A child opens this door at the back of a toy quadcopter to change the battery; closed, it is the battery's only rear stop. Datum: centre of the body's seam, x rearward, z up, in millimetres.
- The bay's mouth is 26.4 wide and 10.3 high about z −14.5. Side shoulders at x 25.3 stop the door; the space between the cheeks is 27.9.
- A hinge pin, 1 across, runs along y at x 26.5, z −21.4. The door swings down and must turn freely.
- The bay's roof has a catch notch at y −8.3 to −3.7, with its rear edge at x 27.25.
- Two 1 mm battery leads come out at y −10.8, just under the roof.
- The battery weighs 14 g and is thrown about in crashes.
- No tools, and no loose pieces.
- 200,000 a year.

With no tools and no loose pieces, the catch must be part of the door. I mould it in ABS as a plate 27.6 × 1.2 mm, with two knuckles that turn on the pin in 1.15 mm holes.

A slit of 1.2 mm frees the top edge as a beam, 2.2 mm deep and 18.6 mm long, rooted at one side. Near its free end a tooth 1.05 mm high catches the roof's notch by about 0.7 mm. Its front is sloped, so the door clicks shut by itself. To open it, a fingernail presses down a ledge that stands out 3.6 mm along the beam. By estimate 3 N is enough, which is still to be tested.

The ledge also stiffens the beam against the battery's push, and a buttress carries its root down into the plate. Beyond the beam's free end the corner is cut away 4 mm deep, and there the leads come out with the door shut.

The model, in FreeCAD:

```python
"""Battery door."""

import math
import FreeCAD as App
import Part
from FreeCAD import Vector

FINE_DRAFT = 0.6
BAY_FRONT = -17.5
BAY_Z = -14.5
BAY_H = 9.5
BAY_DRAFT = 0.55
DOOR_X, DOOR_T, DOOR_W, HINGE_Z, HINGE_PIN = 25.3, 1.2, 27.6, -21.4, (1, 30)
HINGE_X = DOOR_X + DOOR_T
KNUCKLE_D = 2.9
LATCH_Y, LATCH_ROOT, LATCH_BEAM, LATCH_LEDGE, LATCH_SLIT = -6, 10.5, 2.2, 3.6, 1.2
LATCH_X = HINGE_X + 0.6
LATCH_TOOTH = 1.05
LEAD_NOTCH = 4


def tan(degrees):
    return math.tan(math.radians(degrees))


def rod(start, end, d):
    way = Vector(*end) - Vector(*start)
    return Part.makeCylinder(d / 2, way.Length, Vector(*start), way)


def block(x0, x1, y0, y1, z0, z1):
    return Part.makeBox(x1 - x0, y1 - y0, z1 - z0, Vector(x0, y0, z0))


def outline(points):
    return Part.makePolygon(points + points[:1])


def bay_half(x, size):
    return size / 2 + (x - BAY_FRONT) * tan(BAY_DRAFT)


def hinge_hole(d):
    return rod((HINGE_X, -20, HINGE_Z), (HINGE_X, 20, HINGE_Z), d)


DOOR_TOP = BAY_Z + bay_half(DOOR_X, BAY_H) - 0.3
LATCH_END, BEAM_Z = LATCH_Y - 2.1, DOOR_TOP - LATCH_BEAM


def make_battery_door():
    """It is the cell's rear stop. About 3 N on the ledge free its latch."""
    half, foot = DOOR_W / 2, HINGE_Z + 2.5

    door = block(DOOR_X, HINGE_X, -half, half, HINGE_Z + 1.1, DOOR_TOP)
    # the only corner that stays clear of the notch and the knuckles
    corner = [e for e in door.Edges
              if e.CenterOfMass.y > half - 0.01 and e.CenterOfMass.z > DOOR_TOP - 0.01]
    door = door.makeFillet(0.4, corner)

    # the slit that frees the latch's beam
    slit_y, slit_z = LATCH_ROOT - LATCH_SLIT / 2, BEAM_Z - LATCH_SLIT / 2
    slit = block(DOOR_X - 1, HINGE_X + 1, -half - 1, slit_y, BEAM_Z - LATCH_SLIT, BEAM_Z)
    slit = slit.fuse(rod((DOOR_X - 1, slit_y, slit_z), (HINGE_X + 1, slit_y, slit_z), LATCH_SLIT))
    door = door.cut(slit)

    # the cell's leads leave by this corner
    door = door.cut(block(DOOR_X - 1, HINGE_X + 1, LATCH_END - half, LATCH_END,
                          DOOR_TOP - LEAD_NOTCH, DOOR_TOP + LEAD_NOTCH))

    # a ledge for the fingernail stiffens the beam, and a buttress carries its root down into the door
    def ledge_outline(x, inset):
        left, right = LATCH_END + inset, half - 0.4 - inset
        root, top = LATCH_ROOT + inset, DOOR_TOP - inset
        beam, bottom = BEAM_Z + inset, foot + inset
        return outline([Vector(x, left, top), Vector(x, left, beam), Vector(x, root, beam),
                        Vector(x, root, bottom), Vector(x, right, bottom), Vector(x, right, top)])

    ledge = Part.makeLoft([ledge_outline(HINGE_X, 0),
                           ledge_outline(HINGE_X + LATCH_LEDGE, LATCH_LEDGE * tan(FINE_DRAFT))], True, True)
    door = door.fuse(ledge).removeSplitter()

    slope = outline([Vector(HINGE_X, 0, foot),
                     Vector(HINGE_X + LATCH_LEDGE, 0, foot),
                     Vector(HINGE_X + LATCH_LEDGE, 0, BEAM_Z - LATCH_SLIT)])
    door = door.cut(Part.Face(slope).extrude(Vector(0, half, 0)))

    # tooth with its lead-in
    y = LATCH_Y - 1.9
    tooth = outline([Vector(LATCH_X, y, DOOR_TOP),
                     Vector(LATCH_X, y, DOOR_TOP + LATCH_TOOTH),
                     Vector(LATCH_X - 0.35, y, DOOR_TOP + LATCH_TOOTH),
                     Vector(DOOR_X, y, DOOR_TOP),
                     Vector(HINGE_X, y, DOOR_TOP - 0.5)])
    door = door.fuse(Part.Face(tooth).extrude(Vector(0, 2 * 1.9, 0))).removeSplitter()

    for y in (-half, half - 3):
        door = door.fuse(rod((HINGE_X, y, HINGE_Z), (HINGE_X, y + 3, HINGE_Z), KNUCKLE_D))
        door = door.fuse(block(DOOR_X, HINGE_X, y, y + 3, HINGE_Z, HINGE_Z + 2))
    door = door.removeSplitter()
    return door.cut(hinge_hole(HINGE_PIN[0] + 0.15)).removeSplitter()


result = make_battery_door()
Part.show(result)
```
